Carries a brake's friction disc on the shaft of a servo motor.
- Datum: a shaft shoulder at z = 0, z to the rear. A retaining ring sits from z = 12.
- Shaft: 16.98 h6, with a key 5 x 5 x 10 centred at z = 6, whose top is 10.5 mm from the axis. The hub must go on without pressing, as bearings sit on the same shaft.
- Friction disc: steel core 50 across and 4 thick, at z = -0.35 to 3.65. It is put on from the rear, must slide freely by 0.15 mm, and its opening will be cut to suit the hub.
- Torque up to 24 N m, either way; play between disc and hub at most 0.3 degrees.
- Surrounding parts leave a 44 mm bore.
- 4,000 a year.

Free sliding with little play asks for many flanks at a good radius. I use 24 involute teeth of module 1.25, 32.5 mm over the tips. A backlash of 0.06 mm at the 15 mm pitch radius is 0.23 degrees. The load there is 24 / 0.015 = 1,600 N on some 175 mm² of flank, about 9 MPa, so the disc doesn't dig in.

The blank is turned from C45 and reamed to 17 H7, which gives 0.02 mm of play or a little more on the shaft: it slides on by hand. The teeth are hobbed and the keyway broached.

The keyway reaches 10.8 mm from the axis and the tooth roots lie at 13.4 mm, so over 2 mm of steel remains above its corners. The key is the hardest-worked spot: its straight flank is only about 10 mm², about 250 MPa at 24 N m if nothing else helps, so a retaining compound should fill the bore's play. A 1 mm chamfer on the rear of the teeth leads the disc on.

The model, in CadQuery:

```python
"""Brake hub."""

from math import acos, cos, degrees, hypot, pi, radians, sin, sqrt
import cadquery as cq

LEAD = 0.5  # lead-in chamfers
HUB_SEAT_D = 17
HUB_KEY = (5, 5, 10, 3)
MODULE, HUB_TEETH, PRESSURE_ANGLE, BACKLASH, CORE_TEETH_R = 1.25, 24, 20, 0.06, (14.2, 16.5)
HUB_D = MODULE * (HUB_TEETH + 2)
HUB_L = 12
HUB_KEYWAY = 10.8


def polar(r, angle):
    return r * cos(radians(angle)), r * sin(radians(angle))


def tooth_flanks(low, high, backlash, count=3):
    """The involute flanks of the hub's teeth between two radii, as points in turn round the axis."""
    pitch = MODULE * HUB_TEETH / 2
    base = pitch * cos(radians(PRESSURE_ANGLE))
    involute = lambda r: sqrt((r / base) ** 2 - 1) - acos(base / r)
    radii = [low + (high - low) * k / (count - 1) for k in range(count)]
    flank = [(r, degrees((pi * MODULE / 2 - backlash) / 2 / pitch + involute(pitch) - involute(r))) for r in radii]
    return [[polar(r, 360 * k / HUB_TEETH + way * half) for r, half in flank[::-way]] for k in range(HUB_TEETH) for way in (-1, 1)]


def toothed_outline(flanks, root=None):
    """The flanks joined into one outline; with root, they run on radially down to that radius."""
    outline = cq.Workplane("XY").moveTo(*flanks[0][0])
    for k, (flank, following) in enumerate(zip(flanks, flanks[1:] + flanks[:1])):
        outline = outline.threePointArc(*flank[1:])
        ends = flank[-1], following[0]
        floor = [(x * root / hypot(x, y), y * root / hypot(x, y)) for x, y in ends] if root and k % 2 else []
        for point in (*floor, ends[1]):
            outline = outline.lineTo(*point)
    return outline.close()


bore, rim = HUB_SEAT_D / 2, HUB_D / 2
teeth = toothed_outline(tooth_flanks(*CORE_TEETH_R, BACKLASH), rim - 2.25 * MODULE).extrude(HUB_L)
keyway = cq.Workplane("XY").box(HUB_KEY[0], HUB_KEYWAY, HUB_L, centered=(True, False, False))
hub = (
    cq.Workplane("XZ")
    .polyline([(bore + LEAD, 0), (rim - LEAD, 0), (rim, LEAD), (rim, HUB_L - 2 * LEAD), (rim - 2 * LEAD, HUB_L), (bore, HUB_L), (bore, LEAD)])
    .close()
    .revolve(360, (0, 0, 0), (0, 1, 0))
    .intersect(teeth)
    .cut(keyway)
)

result = hub
```
